Design the outer wall of a rover's left track. It holds the outer ends of the drive wheel, idler and rollers. Datum: drive axle, x rearward, y up.

- Drive bearing housing at (0, 0): 35 mm diameter, 10.5 mm long, 9.5 mm of it to stand proud toward the wheel. It has four M3 threads on a 27 mm circle, on the x and y axes.
- Two posts at (104.05, 0) and (188.05, 0), with 5.58 mm spigots 2 mm long, align this wall with the inner one.
- Roller posts with M4 threads at (104.05, -52.8), (188.05, -52.8) and (146.05, 52.8).
- Idler axle end, 8 mm, travels from x = 289.6 to 299.6. Its adjuster has M4 threads at (273.1, ±8.5).
- The belt's inner teeth run 73.8 mm from the line joining the axles, and round both ends.
- Loads: 230 N rearward at the drive, 200 N forward at the idler.
- Wet grit outside. 60 a year.

The two belt loads nearly cancel along the plate, so it works mainly in compression and can be thin. I take 2.5 mm 5052, laser-cut and anodised red.

The outline is a slot shape with 72.5 mm end radii, 1.3 mm inside the belt's teeth.

The housing needs a true position, which four clearance holes cannot give. A recess of 35.02 mm, 1 mm deep, is milled in the wheel-side face. Its wall takes the 230 N at 230 / (35 x 1) = 6.6 MPa. The 1.5 mm left behind it has no centre hole, so grit cannot reach the bearing through the plate. It can still come round the plate's edge to the wheel side, so the bearing must have its own seal there. The recess makes this plate left-handed.

Two 5.6 mm holes are reamed to H7 for the spigots. The other screw holes only need clearance: 4.5 mm for M4 and 3.4 mm for M3. The idler slot is 8.5 mm wide and 18.5 mm long, which gives the axle its 10 mm of travel.

The model, in build123d:

```python
"""Left outer plate."""

import math
from build123d import *

M3 = 3
M4 = 4
M5 = 5
CLEAR = {M3: 3.4, M4: 4.5, M5: 5.5}
PILOT_PLAY = 0.02  # of the spigots that put both bearings of a drive wheel on one axis
PITCH = 12.7
BELT_TEETH = 84
WHEEL_TEETH = 38
TOOTH_H = 2.3
BELT_WEB = 1.4
PITCH_R = WHEEL_TEETH * PITCH / (2 * math.pi)
WHEELBASE = (BELT_TEETH - WHEEL_TEETH) * PITCH / 2
WHEEL_R = PITCH_R - BELT_WEB / 2
MID_Y = WHEELBASE / 2
PLATE_R = 72.5
OUTER_T = 2.5
POST_DY = 42
LOCATING_HOLE = 5.6
ROLLER_D = 42
ROLLER_DZ = WHEEL_R - TOOTH_H - ROLLER_D / 2
ROLLERS = [(MID_Y - POST_DY, -ROLLER_DZ), (MID_Y + POST_DY, -ROLLER_DZ), (MID_Y, ROLLER_DZ)]  # from the drive axle
LOCATING_POSTS = [(MID_Y - POST_DY, 0), (MID_Y + POST_DY, 0)]
BLOCK_SCREWS = [(-19, -8.5), (-19, 8.5)]
SLOT_W, TENSION_TRAVEL, SLOT_AT = 8.5, 10, 2.5  # the idler goes forward for the belt to slide on, and rearward to take it up
HOUSING_D, HOUSING_PCD, HOUSING_SINK = 35, 27, 1  # it is piloted in a recess of the outer plate


def plate_outline():
    """The plate's outline, with all holes but those for the bearing housing. Origin: the drive axle; x runs to the idler."""
    with BuildSketch() as outline:
        with Locations((MID_Y, 0)):
            SlotCenterToCenter(WHEELBASE, 2 * PLATE_R)
        with Locations(*ROLLERS, *[(WHEELBASE + y, z) for y, z in BLOCK_SCREWS]):
            Circle(CLEAR[M4] / 2, mode=Mode.SUBTRACT)
        with Locations(*LOCATING_POSTS):
            Circle(LOCATING_HOLE / 2, mode=Mode.SUBTRACT)
        with Locations((WHEELBASE + SLOT_AT, 0)):
            SlotCenterToCenter(TENSION_TRAVEL, SLOT_W, mode=Mode.SUBTRACT)
    return outline.sketch


recess_face = 0

with BuildPart() as plate:
    extrude(plate_outline(), amount=OUTER_T)
    with Locations((0, 0, recess_face)):
        Cylinder((HOUSING_D + PILOT_PLAY) / 2, 2 * HOUSING_SINK, mode=Mode.SUBTRACT)
    with PolarLocations(HOUSING_PCD / 2, 4):
        Hole(CLEAR[M3] / 2)

result = plate.part
```
